- Back and side walls of a control cabinet on a welding machine; 25 a year.
- Datum: the middle of the back's outer face; x to the front wall, y up, z to the door.
- Mounting: four M8 studs on 350 × 440, and an M6 earth screw.
- Inside: a 396 × 490 panel, with equipment up to z = 168.
- Top and floor: plates 492 × 200, welded on.
- Door: its gasket meets the edges at z = 200. Two hinges at y = ±238 bolt inside the front wall. Two lock cams at x = −216 swing 25 mm toward the rear wall and need an edge to hook behind.
- Front wall: a 120 fan at y = 150, z = 96, and three M20 cable glands.
- Rear wall: an air outlet opposite the fan, and a plug's clip.
- Spatter and dust outside.

Back and both side walls are folded from one sheet, so the only seams are those to top and floor. DC01 of 1.5 mm folds tightly and is stiff enough, as the heavy panel hangs on the studs and not on the sheet.

The body is 492 wide and 200 deep, which leaves 32 mm before the tallest equipment. Along the rear wall the sheet turns in by 16 mm, and the cams hook behind this lip. It is folded first, while the brake can still reach it. The front wall has no lip, so the door's wiring can pass by the hinges. Two notches there let the hinges reach out, and the hinges fill them.

All openings are laser cut in the flat: two of 112 for air, 20.5 for the glands, 9 for the studs. Powder coating follows once the ends are welded on.

CAD program (CadQuery, mm):

```python
"""Box body. Back, side walls and the lip that the locks hook behind, folded from one sheet."""

import cadquery as cq


def corners_of(width, height, centre=(0, 0)):
    return [(centre[0] + i * width / 2, centre[1] + j * height / 2) for i in (-1, 1) for j in (-1, 1)]


BOX_W = 492
BOX_H = 532
BOX_DEPTH = 200
BOX_T = 1.5
LIP_W = 16
HINGE_Y, HINGE_SCREW_Z, HINGE_SCREW_PITCH = (-238, 238), 170, 16
PIVOT = (250.5, 182.5)
KNUCKLE_D = 7
KNUCKLE_W = 10
FAN_AT = (150, 96)
FAN_PITCH = 105
FAN_HOLE = 112
GLAND_HOLE = 20.5
SIDE_GLANDS = [(-194, 121), (-134, 68), (-201, 59)]
PILLARS = corners_of(350, 440)
FRAME_EARTH_AT = (222, -80)
PLUG_AT = (-70, 110)  # height and depth of its clip on the rear wall
CLEAR = {3: 3.4, 4: 4.5, 6: 6.6, 8: 9, 10: 11, 12: 13.5, 16: 17.5, 20: 22}

FAN_SCREWS = corners_of(FAN_PITCH, FAN_PITCH, FAN_AT)
HINGE_SCREWS = [(y + k * HINGE_SCREW_PITCH / 2, HINGE_SCREW_Z) for y in HINGE_Y for k in (-1, 1)]

x, y = BOX_W / 2, BOX_H / 2 - BOX_T
BENDS = "|Y and (<X or <Z)"

cavity = (
    cq.Workplane("XY", origin=(0, 0, BOX_T))
    .box(BOX_W - 2 * BOX_T, 2 * y, BOX_DEPTH - 2 * BOX_T, centered=(True, True, False))
    .edges(BENDS)
    .fillet(BOX_T)
)
# the open front, from the lip to the hinge wall
opening = cq.Workplane("XY", origin=(LIP_W - x, 0, BOX_DEPTH / 2)).box(
    BOX_W - LIP_W - BOX_T, 2 * y, BOX_DEPTH / 2, centered=(False, True, False)
)
back_holes = (
    cq.Workplane("XY")
    .pushPoints(PILLARS)
    .circle(CLEAR[8] / 2)
    .pushPoints([FRAME_EARTH_AT])
    .circle(CLEAR[6] / 2)
    .extrude(BOX_T)
)
hinge_wall_holes = (
    cq.Workplane("YZ", origin=(x, 0, 0))
    .pushPoints([FAN_AT])
    .circle(FAN_HOLE / 2)
    .pushPoints(FAN_SCREWS + HINGE_SCREWS)
    .circle(CLEAR[4] / 2)
    .pushPoints(SIDE_GLANDS)
    .circle(GLAND_HOLE / 2)
    .pushPoints([(y, BOX_DEPTH) for y in HINGE_Y])
    .rect(KNUCKLE_W + 0.4, 2 * (BOX_DEPTH - PIVOT[1]) + KNUCKLE_D + 0.4)  # a hinge fills each notch
    .extrude(-BOX_T)
)
lip_wall_holes = (
    cq.Workplane("YZ", origin=(-x, 0, 0))
    .pushPoints([FAN_AT])
    .circle(FAN_HOLE / 2)  # air outlet, behind its filter
    .pushPoints([*FAN_SCREWS, PLUG_AT])
    .circle(CLEAR[4] / 2)
    .extrude(BOX_T)
)

result = (
    cq.Workplane("XY")
    .box(BOX_W, 2 * y, BOX_DEPTH, centered=(True, True, False))
    .edges(BENDS)
    .fillet(2 * BOX_T)
    .cut(cavity)
    .cut(opening)
    .cut(back_holes)
    .cut(hinge_wall_holes)
    .cut(lip_wall_holes)
)
```
